This is the chain side of a carton conveyor 2,200 long. Seen from outside, x runs right from the middle and heights count from the frame's lower edge.

It holds 39 rollers, 40 across, on plain 12 mm stubs, pitch 56, axes at 195. They go in here first, tilted, and then drop into the other side. Two gearmotors sit at x = -840 and 112, 80 high, with M8 screws at ±60 and ±36 up. Their sprockets, pitch circle 33, reach inside, and each motor slides 10 mm up or down. M8 idlers stand 60 either side of each motor, 150 high. Cross stays take M6 at x = -700, -190, 200 and 500, heights 38, 70 and 102. Guide brackets at x = -45, 420 and 890 need M8 at 105 and M6 at ±16, 67 high. A chain guard lies on top at 222, with M6 at x = ±400 and ±1,000, 20 outside. Chain pull is 600 N. Forty a year.

Cartons weigh little, so the part is mostly a carrier for holes in the right places. I laser-cut it from 3 mm S235, with every hole and slot in the flat, and make one bend: a 40 mm flange along the top, pointing outwards. It stiffens the long edge and gives the chain guard something to be screwed to. The frame is powder coated after welding.

The stubs go into closed holes, so a roller can't jump out on the chain side. The holes are 12.6 mm, which leaves room for the laser's tolerance and the coat. I set them 0.3 mm high; the stub rests on the bottom and the axis comes out at 195. The top edge, at 222, stands 7 above the rollers.

Each motor gets four upright slots, 9 wide and with 20 mm of travel, and one 44 wide for its sprocket. The chain can then be tensioned from the outside by shifting the motor, without a separate tensioner.

The part in CadQuery (millimetres):

```python
"""Far drive side. It lies on its inner face, z = 0: y is the height over the frame's lower edge, and z points outwards.
The heights in the constants count from the floor, which is 395 below that edge."""

import math
import cadquery as cq

THREADS = {3: (0.5, 3.4, 5.5, 2.5), 4: (0.7, 4.5, 7, 3), 5: (0.8, 5.5, 8.5, 4), 6: (1, 6.6, 10, 5), 8: (1.25, 9, 13, 6), 10: (1.5, 11, 16, 8), 12: (1.75, 13.5, 18, 10), 16: (2, 17.5, 24, 14), 20: (2.5, 22, 30, 17)}

AXLE, AXLE_PLAY = 12, 0.6  # room for the laser's tolerance and the coat; plain stubs lie on the bottom of their holes
AXLE_HOLE = AXLE + AXLE_PLAY
CHAIN_PITCH, CHAIN_TEETH = 8, 13
IDLERS, TAKE_UP = (-60, 60), 10
NUT_BARS = (-60, 60)
NUT_BAR_HOLES = (-36, 36)

INFEED_LENGTH = 2200
INFEED_T = 3
INFEED_LEVEL, INFEED_BOTTOM, INFEED_WEB = 610, 395, 222
INFEED_FLANGE = 40
INFEED_ROLLER_D = 40
INFEED_AXIS, INFEED_ROLLERS = INFEED_LEVEL - INFEED_ROLLER_D / 2, tuple(7 * CHAIN_PITCH * k for k in range(-19, 20))
MOTORS_X = [rollers[4] for rollers in (INFEED_ROLLERS[:17], INFEED_ROLLERS[17:])]
MOTOR_Z, IDLER_Z = 475, 545
INFEED_STAYS = (-700, -190, 200, 500)
STAY_Z = 465
STAY_SCREWS = (-32, 0, 32)
GUARD_SCREWS = (-1000, -400, 400, 1000)
GUARD_SCREW_Y = 20
GUIDE_AT = (-45, 420, 890)
GUIDE_FIX_Z = 500
BRACKET_PLATE_SCREWS = [(x, 462) for x in (-16, 16)]


def holes(points, d):
    """Cutters through the web at points (x, height over the floor)."""
    return cq.Workplane("XY", origin=(0, -INFEED_BOTTOM, 0)).pushPoints(points).circle(d / 2).extrude(INFEED_T)


def slots(points, width):
    """Cutters for upright slots that let the gearmotor move by TAKE_UP each way."""
    return cq.Workplane("XY", origin=(0, -INFEED_BOTTOM, 0)).pushPoints(points).slot2D(2 * TAKE_UP + width, width, 90).extrude(INFEED_T)


t, r = INFEED_T, INFEED_T * 1.25  # sheet thickness, inner bend radius

# the bent sheet
piece = (
    cq.Workplane("YZ")
    .moveTo(0, 0)
    .lineTo(INFEED_WEB - t - r, 0)
    .tangentArcPoint((INFEED_WEB, t + r), relative=False)
    .lineTo(INFEED_WEB, INFEED_FLANGE)
    .lineTo(INFEED_WEB - t, INFEED_FLANGE)
    .lineTo(INFEED_WEB - t, t + r)
    .tangentArcPoint((INFEED_WEB - t - r, t), relative=False)
    .lineTo(0, t)
    .close()
    .extrude(INFEED_LENGTH / 2, both=True)
)

# roller axles
piece = piece.cut(holes([(x, INFEED_AXIS + AXLE_PLAY / 2) for x in INFEED_ROLLERS], AXLE_HOLE))

# guides and chain idlers
m8_points = [(x, GUIDE_FIX_Z) for x in GUIDE_AT] + [(motor_x + x, IDLER_Z) for motor_x in MOTORS_X for x in IDLERS]
piece = piece.cut(holes(m8_points, THREADS[8][1]))

# bracket plates and stays
m6_points = [(x + dx, z) for x in GUIDE_AT for dx, z in BRACKET_PLATE_SCREWS] + [(x, STAY_Z + z) for x in INFEED_STAYS for z in STAY_SCREWS]
piece = piece.cut(holes(m6_points, THREADS[6][1]))

# guard screws in the flange
piece = piece.cut(
    cq.Workplane("XZ", origin=(0, INFEED_WEB, 0))
    .pushPoints([(x, GUARD_SCREW_Y) for x in GUARD_SCREWS])
    .circle(THREADS[6][1] / 2)
    .extrude(t)
)

# the slots for the gearmotors' screws, and those that their sprockets go through
pitch_radius = round(CHAIN_PITCH / 2 / math.sin(math.pi / CHAIN_TEETH), 1)
screw_points = [(motor_x + x, MOTOR_Z + z) for motor_x in MOTORS_X for x in NUT_BARS for z in NUT_BAR_HOLES]
piece = piece.cut(slots(screw_points, THREADS[8][1]))
piece = piece.cut(slots([(motor_x, MOTOR_Z) for motor_x in MOTORS_X], round(2 * pitch_radius) + 11))

result = piece
```
